This part centres a servo motor in a robot's gear case, clamps the motor's front bearing and keeps gear oil out. Distances are from the motor flange's front face.

- Gear case: 110 H7 bore, 13 mm deep, with oil inside. The joint must be tight.
- Bearing: outer ring 62 mm across, its face 2 mm behind the datum, in a 62.01 mm seat that is open to the front.
- Shaft: 30 mm, with a circlip 38.6 mm across its lugs just ahead of the bearing. A 30 x 47 x 7 rotary seal runs from 1.5 to 8.5 mm ahead.
- Gear hub: 36 mm across, ending 10.5 mm ahead.
- Flange: four 4.5 mm holes on an 89 mm circle. M4 screws come through from behind and reach 4.5 mm ahead.

Make 3,000 a year, for 105 °C.

One turned piece of C45 does all three jobs, because pilot, spigot and seal bore can be cut in one chucking and so share an axis. The pilot is 109.98 mm, inside h7, and the plate reaches 11 mm into the case. The spigot is 61.98 mm and enters the bearing's seat.

The plate's back stays 0.3 mm off the flange. Without that gap the screws would pull plate against flange and leave the bearing ring loose.

For the case joint I cut a groove 4 mm wide and 105.2 mm across. It leaves 2.4 mm for an O-ring of 3 mm cord, a squeeze of 20%. The rotary seal sits in a 47 mm bore with a tapered mouth, against a shoulder open to 37 mm, which clears the gear hub by 0.5 mm all round. A 55 mm opening at the back clears the circlip.

The M4 threads are 6 mm deep and blind, with over 2 mm of steel left in front, so no oil can follow the screws.

The part in build123d (millimetres):

```python
"""Pilot plate."""

import math
from build123d import *

PITCH = {3: 0.5, 4: 0.7, 5: 0.8, 6: 1.0, 12: 1.75}
DRILL_POINT = 140
LEAD_IN = 0.5
SHOULDER_D = 56
PILOT_D, PILOT_L, PILOT_CHAMFER, PILOT_HOLE = 110, 11, 1.2, 37
RELIEF_D, RELIEF_W = 105, 2
O_RING_AT = -6.3
GROOVE_D = 105.2
GROOVE_W = 4
SEAL_OD = 47
SEAL_AT = -8.5
PILOT_SCREW_CIRCLE, PILOT_THREAD = 89, 6
PILOT_GAP = 0.3  # the plate stays off the flange, so that its screws pull on the bearing's outer ring
FRONT_BEARING, FRONT_BEARING_AT = (30, 62, 16, 39.6), 2


def polar(radius, angle):
    return radius * math.cos(math.radians(angle)), radius * math.sin(math.radians(angle))


def ring_of(circle, count, start=0):
    return [polar(circle / 2, start + 360 * k / count) for k in range(count)]


PILOT_SCREWS = ring_of(PILOT_SCREW_CIRCLE, 4)


def section(points):
    """Half section of a turned shape, from (diameter, z) points."""
    return Plane.XZ * Face(Wire.make_polygon([(d / 2, z) for d, z in points]))


def from_rear(points, z):
    return [Location((x, y, z)) for x, y in points]


def drilled_depth(size, thread):
    return thread + 2.5 * PITCH[size]


def point_length(d):
    return d / 2 / math.tan(math.radians(DRILL_POINT / 2))


class TappedHole(BasePartObject):
    """A blind metric thread down -z, with its core hole and drill point."""

    def __init__(self, size, thread):
        core, depth = size - PITCH[size], drilled_depth(size, thread)
        outline = [(0, 0), (size, 0), (size, -thread), (core, -thread), (core, -depth), (0, -depth - point_length(core))]
        super().__init__(Solid.revolve(section(outline), 360, Axis.Z), mode=Mode.SUBTRACT)


PILOT_OUTSIDE = [
    (PILOT_D - 2 * PILOT_CHAMFER, -PILOT_L), (PILOT_D - 0.02, PILOT_CHAMFER - PILOT_L),
    (PILOT_D - 0.02, O_RING_AT - GROOVE_W / 2), (GROOVE_D, O_RING_AT - GROOVE_W / 2), (GROOVE_D, O_RING_AT + GROOVE_W / 2), (PILOT_D - 0.02, O_RING_AT + GROOVE_W / 2),
    (PILOT_D - 0.02, -RELIEF_W), (RELIEF_D, -RELIEF_W), (RELIEF_D, -PILOT_GAP),
    (FRONT_BEARING[1] - 0.02, -PILOT_GAP), (FRONT_BEARING[1] - 0.02, FRONT_BEARING_AT - LEAD_IN), (FRONT_BEARING[1] - 0.02 - 2 * LEAD_IN, FRONT_BEARING_AT)]
PILOT_INSIDE = [
    (SHOULDER_D - 1, FRONT_BEARING_AT), (SHOULDER_D - 1, 0), (SEAL_OD + 0.8, 0), (SEAL_OD, -1.2), (SEAL_OD, SEAL_AT), (PILOT_HOLE, SEAL_AT),
    (PILOT_HOLE, 0.3 - PILOT_L), (PILOT_HOLE + 0.6, -PILOT_L)]

with BuildPart() as plate:
    revolve(section(PILOT_OUTSIDE + PILOT_INSIDE), Axis.Z)
    with Locations(*from_rear(PILOT_SCREWS, -PILOT_GAP)):
        TappedHole(4, PILOT_THREAD)

result = plate.part
```
